One of two mirrored jaws on a light gripper swings on an upright 5 mm dowel; its twin's dowel is 15 mm away. Measured from its own dowel, x forward and y outward, a link's 5 mm pin pushes it at (9, 23.5) with 10 N forward in use and 22 N in a shove. It carries a pad plate 3 mm thick and 30 mm wide, centred at x = 87, whose back lies at y = 15. The pad has a slot of 11 x 3.2 mm along x. The jaw swings from 39° open to 10° past straight, flat between a platform and a link with 0.2 mm of play on each side. The yearly call is 40,000, and either side must accept the same piece.

A flat plate can be turned over to serve either side, so one outline of 3 mm plywood, routed, does for both jaws. Both pins turn in 5.4 mm holes. The end round the pivot has a 7 mm radius, which leaves 1 mm to the twin, and the elbow has 7.5 mm.

From there the jaw curves out and forward to a length of 102 mm. Behind the pad, its narrowest part is about 10 mm. Wide open, a shove puts some 8 N on the pad, 66 mm away, and bends that section to about 10 MPa.

The inner edge ends in a straight seat at y = 15 for the pad, with a tab 10 mm wide and 3 mm long that fills the pad's thickness. Behind the seat the edge is hollow and has four rounded teeth, 2 mm high.

The part in CadQuery (millimetres):

```python
"""Jaw."""

from math import acos, asin, atan2, cos, degrees, dist, radians, sin
import cadquery as cq

PLY = 3  # sanded to 0.1
RUN_HOLE = 5.4
RELIEF = 0.8
PLATE_W = 14
ELBOW, ELBOW_R = (9, 23.5), 7.5  # on a jaw: x forward from its pivot, y outward
JAW_LENGTH, JAW_SEAT, JAW_TIP_W = 102, 15, 5.5
JAW_HOLLOW = (41, -53, 75)  # the arc of its inner edge
TEETH, TOOTH_FIRST, TOOTH_PITCH, TOOTH_R, TOOTH_H = 4, 71, 10, 3, 2
PAD_W = 30
PAD_SLOT = 10


def along(point, length, angle):
    return (point[0] + length * cos(radians(angle)), point[1] + length * sin(radians(angle)))


def bearing(a, b):
    return degrees(atan2(b[1] - a[1], b[0] - a[0]))


def belt(wheels):
    """The outline that a belt takes anticlockwise round wheels (x, y, r): r < 0 is a hollow, r = 0 a corner."""
    runs = []
    for a, b in zip(wheels, wheels[1:] + wheels[:1]):
        normal = bearing(a, b) - degrees(acos(round((a[2] - b[2]) / dist(a[:2], b[:2]), 12)))
        runs.append((along(a, a[2], normal), along(b, b[2], normal), normal))
    outline = cq.Workplane("XY").moveTo(*runs[-1][1])
    for wheel, (_, _, came), (end, onward, goes) in zip(wheels, runs[-1:] + runs, runs):
        sweep = (goes - came) % 360 - 360 * (wheel[2] < 0)
        if wheel[2]:
            outline = outline.threePointArc(along(wheel, wheel[2], came + sweep / 2), end)
        if dist(end, onward) > 1e-6:
            outline = outline.lineTo(*onward)
    return outline.close()


x, y, hollow = JAW_HOLLOW
heel = along((x, y), hollow, degrees(asin((JAW_SEAT - y) / hollow)))  # where the inner edge runs into the pad's seat
teeth = [along((x, y), hollow + TOOTH_R - TOOTH_H, TOOTH_FIRST + i * TOOTH_PITCH) for i in range(TEETH)]


def at_tooth_root(edge):
    """Whether an upright edge is a corner between a tooth and the inner edge."""
    c = edge.Center()
    return any(abs(dist((c.x, c.y), tooth) - TOOTH_R) < 0.01 for tooth in teeth)


jaw = (
    belt([(0, 0, PLATE_W / 2), (23.5, 6.5, -13), (x, y, -hollow), (*heel, 0), (JAW_LENGTH, JAW_SEAT, 0),
          (JAW_LENGTH - 1, JAW_SEAT + JAW_TIP_W - 1, 1), (84, 53, -29), (42, -36, 69), (19, 36.5, -7), (*ELBOW, ELBOW_R)])
    .extrude(PLY)
    .union(cq.Workplane("XY").pushPoints(teeth).circle(TOOTH_R).extrude(PLY))
)
jaw = jaw.edges("|Z").filter(at_tooth_root).fillet(1.5)

# the pad's tab, with its inside corners cleared
tab_x = JAW_LENGTH - PAD_W / 2
reliefs = [along((tab_x + side * PAD_SLOT / 2, JAW_SEAT), RELIEF - 0.01, -90 + side * 45) for side in (1, -1)]
jaw = (
    jaw.union(cq.Workplane("XY").center(tab_x, JAW_SEAT - PLY / 2).rect(PAD_SLOT, PLY).extrude(PLY))
    .cut(cq.Workplane("XY").pushPoints(reliefs).circle(RELIEF).extrude(PLY))
    .cut(cq.Workplane("XY").pushPoints([(0, 0), ELBOW]).circle(RUN_HOLE / 2).extrude(PLY))
)

result = jaw
```
